This gear turns one propeller of a toy quadcopter at 17,500 rpm, with 1.5 mN m steady, 2.2 at peaks and 5.9 if the propeller jams. It is pressed down onto a shaft shoulder, the datum, over a straight knurl 1.3 mm across and 1.8 high. A nylon pinion of 8 teeth, module 0.4, 20 degrees, shifted by +0.35 module, 4.16 mm across the tips and 2.4 across the roots, drives it at 5.8 mm centres, give or take 0.1, and spans from 0.2 below the datum to 2.1 above. A bush 2.5 mm across ends 0.1 below. The propeller's 4 mm hub must rest 2.0 above, and its underside carries a gate stub of up to 0.7 mm outside the middle 2.2 mm. The gear lies in a well 9.6 mm across. Yearly volume is 800,000.

The centres fix 21 teeth: 2 x 5.8 / 0.4 = 29, less the pinion's 8. Acetal runs well against nylon, and the gear is injection moulded.

The teeth are shifted by -0.35 module to match the pinion and thinned so that the pair doesn't bind when the centres close by 0.1 mm. They are 1.4 mm wide and 8.92 mm over the tips, 0.34 mm clear of the well. A jam puts 1.3 N on a tooth's tip, with a lever of 0.88 mm on a root 0.47 mm thick. That is 23 MPa, which acetal stands.

A 2.6 mm collar below meets the bush and keeps the gear's wide face clear of it. Above, a 2.2 mm collar seats the hub, and a recess 4.5 mm across and 0.4 deep round it makes 0.7 mm of room for the gate stub. The 1.2 mm bore grips the knurl by 0.1 mm.

The part in build123d (millimetres):

```python
"""Rotor gear."""

import functools
import math
from build123d import *

BOTTOM = (Align.CENTER, Align.CENTER, Align.MIN)
MODULE, PRESSURE_ANGLE = 0.4, 20
GEAR_TEETH = 21
GEAR_TOOTH = (-0.35, 1, 1.2, 0.25)
GRIP = 0.1  # interference of the press fit, on the crests of the shaft's knurl
GEAR_FACE = 1.4
GEAR_COLLAR_D, GEAR_SEAT_D, GEAR_COLLAR_H = 2.6, 2.2, 0.3  # a collar for the bush below, and one that seats the propeller
GEAR_RECESS_D, GEAR_RECESS_DEPTH = 4.5, 0.4  # round that seat: 0.7 of room for the vestige of the propeller's gate
GEAR_L = GEAR_FACE + 2 * GEAR_COLLAR_H
SHAFT_D = 1.3


def involute_teeth(count, shift, addendum, dedendum, thinning):
    """A spur gear's outline with one tooth on +x."""
    pitch, angle = MODULE * count / 2, math.radians(PRESSURE_ANGLE)
    base, tip, root = pitch * math.cos(angle), pitch + MODULE * (addendum + shift), pitch - MODULE * (dedendum - shift)

    def flank(r, side, tooth):
        roll = math.acos(min(base / r, 1))
        half = (math.pi / 2 + 2 * shift * math.tan(angle) - thinning) / count + math.tan(angle) - angle - math.tan(roll) + roll
        return Vector(r, 0).rotate(Axis.Z, 360 * tooth / count + side * math.degrees(half))

    radii = [root + (tip - root) * k / 4 for k in range(5)]
    with BuildSketch() as outline:
        with BuildLine():
            for tooth in range(count):
                Spline([flank(r, -1, tooth) for r in radii])
                RadiusArc(flank(tip, -1, tooth), flank(tip, 1, tooth), -tip)
                Spline([flank(r, 1, tooth) for r in radii[::-1]])
                RadiusArc(flank(root, 1, tooth), flank(root, -1, tooth + 1), -root)
        make_face()
    return outline.sketch


@functools.cache
def make_rotor_gear():
    with BuildPart() as gear:
        extrude(Pos(0, 0, GEAR_COLLAR_H) * involute_teeth(GEAR_TEETH, *GEAR_TOOTH), GEAR_FACE, dir=(0, 0, 1))
        Cylinder(GEAR_COLLAR_D / 2, GEAR_COLLAR_H, align=BOTTOM)
        floor = GEAR_COLLAR_H + GEAR_FACE - GEAR_RECESS_DEPTH
        with Locations((0, 0, floor)):
            Cylinder(GEAR_RECESS_D / 2, GEAR_RECESS_DEPTH, align=BOTTOM, mode=Mode.SUBTRACT)
            Cylinder(GEAR_SEAT_D / 2, GEAR_L - floor, align=BOTTOM)
        fillet(gear.edges().filter_by(GeomType.CIRCLE).filter_by_position(Axis.Z, floor - 0.1, floor + 0.1), GEAR_RECESS_DEPTH / 2)
        Hole((SHAFT_D - GRIP) / 2)
    return gear.part


result = make_rotor_gear()
```
